This pin joins a hydraulic cylinder's rod to the folding leg of a demolition robot. The leg has two welded collars with 35 mm bores, each 25 mm long, with their inner faces 72 mm apart. Between them swings the rod's eye, 70 mm wide, on two bronze bushes of 35 mm bore and 30 mm length that end flush with it. The cylinder can push with 81 kN, and a breaker on the same machine shakes everything about 21 times a second. The pin must not turn or work loose in the collars, yet must come out on site with hand tools. Grit is everywhere, and 800 are needed a year.

A plain pin needs play to go in, and hammering would widen that play in the collars. So each end has a 16 mm long cone of 12° a side. A slit sleeve, driven up the cone by a cap and an M16 bolt, wedges the pin fast. With the bolt out it can still stick: at a friction of 0.15 its two faces hold up to 2 × 8.5 = 17°, and the cone has only 12°. So both bolts and caps come off, and a hammer and a soft 25 mm drift on one end of the pin drive it out.

The pin is 118 mm long. Its ends stay 2 mm inside the collars' outer faces, so that the cap presses on the sleeve and not on the pin. Both ends are tapped M16, 28 mm deep.

Between eye and collars the M16 threads leave 959 − 201 = 758 mm² of the pin, so shear is 81,000 / (2 × 758) = 53 MPa. Bending, taken from the bushes' middles to the collars' middles, is 40.5 kN × 28.5 mm / 4,190 mm³ = 275 MPa. That and the grit call for 42CrMo4, turned, then induction-hardened and ground between the cones to 34.94 mm, which leaves 0.06 mm of play in the bushes.

The part in build123d (millimetres):

```python
"""Leg rod pin."""

import math
from build123d import *

PITCH = {3: 0.5, 4: 0.7, 5: 0.8, 6: 1, 8: 1.25, 10: 1.5, 12: 1.75, 16: 2, 20: 2.5}
PIN = 35
PIN_PLAY = 0.06
PIN_CONE, PIN_TAPER, PIN_SHORT = 16, 12, 2  # each end: the cone's length and degrees a side, and how far it ends inside its collar
PIN_THREAD = 16
PIN_THREAD_DEPTH = 28
LEG_COLLAR_IN = 36
LEG_COLLAR_LENGTH = 25


def both(value):
    return -value, value


def tan(angle):
    return math.tan(math.radians(angle))


def rounded_path(corners, closed):
    """Lines through corners (x, y) or (x, y, radius)."""
    points, runs = [Vector(c[0], c[1]) for c in corners], []
    for k, corner in enumerate(corners):
        here = points[k]
        if len(corner) < 3 or not corner[2]:
            runs.append((here, None, here))
            continue
        back, on = (points[k - 1] - here).normalized(), (points[(k + 1) % len(points)] - here).normalized()
        half = math.radians(back.get_angle(on)) / 2
        leg = corner[2] / math.tan(half)
        runs.append((here + back * leg, here + (back + on).normalized() * (corner[2] / math.sin(half) - corner[2]), here + on * leg))
    edges = []
    for k, (start, middle, end) in enumerate(runs):
        edges += [Edge.make_three_point_arc(start, middle, end)] if middle else []
        if closed or k + 1 < len(runs):
            edges.append(Edge.make_line(end, runs[(k + 1) % len(runs)][0]))
    return Wire(edges)


def facing_up(wire):
    face = Face(wire)
    return face if face.normal_at().Z > 0 else -face


def outline(*corners):
    """A sketch through corners (x, y) or (x, y, radius)."""
    return facing_up(rounded_path(corners, True))


def turned(*corners):
    """The half section, as (radius, z), of a piece that is round about Z."""
    return Plane.XZ * outline(*corners)


def blind_taps(size, points, depth, plane=Plane.XY, pitch=None):
    """Blind threads under the plane, each with its core hole and the drill's point."""
    pitch = pitch or PITCH[size]
    core, floor = round(size - pitch + 1e-6, 1) / 2, depth + 2 * pitch
    for point in points:
        place = plane.location * Pos(*point)
        revolve(place * turned((0, 0), (size / 2, 0), (size / 2, -depth), (core, -depth), (core, -floor), (0, -floor - core / tan(59))), Axis(place), mode=Mode.SUBTRACT)


LEG_COLLAR_OUT = LEG_COLLAR_IN + LEG_COLLAR_LENGTH
size = PIN
half = LEG_COLLAR_OUT
thread = PIN_THREAD

radius, end = (size - PIN_PLAY) / 2, half - PIN_SHORT
tip = radius - PIN_CONE * tan(PIN_TAPER)
with BuildPart() as pin:
    revolve(turned((0, -end), (tip, -end), (radius, PIN_CONE - end), (radius, end - PIN_CONE), (tip, end), (0, end)))
    for way in both(1):
        blind_taps(thread, [(0, 0)], PIN_THREAD_DEPTH, Plane((0, 0, way * end), z_dir=(0, 0, way)))

result = pin.part
```
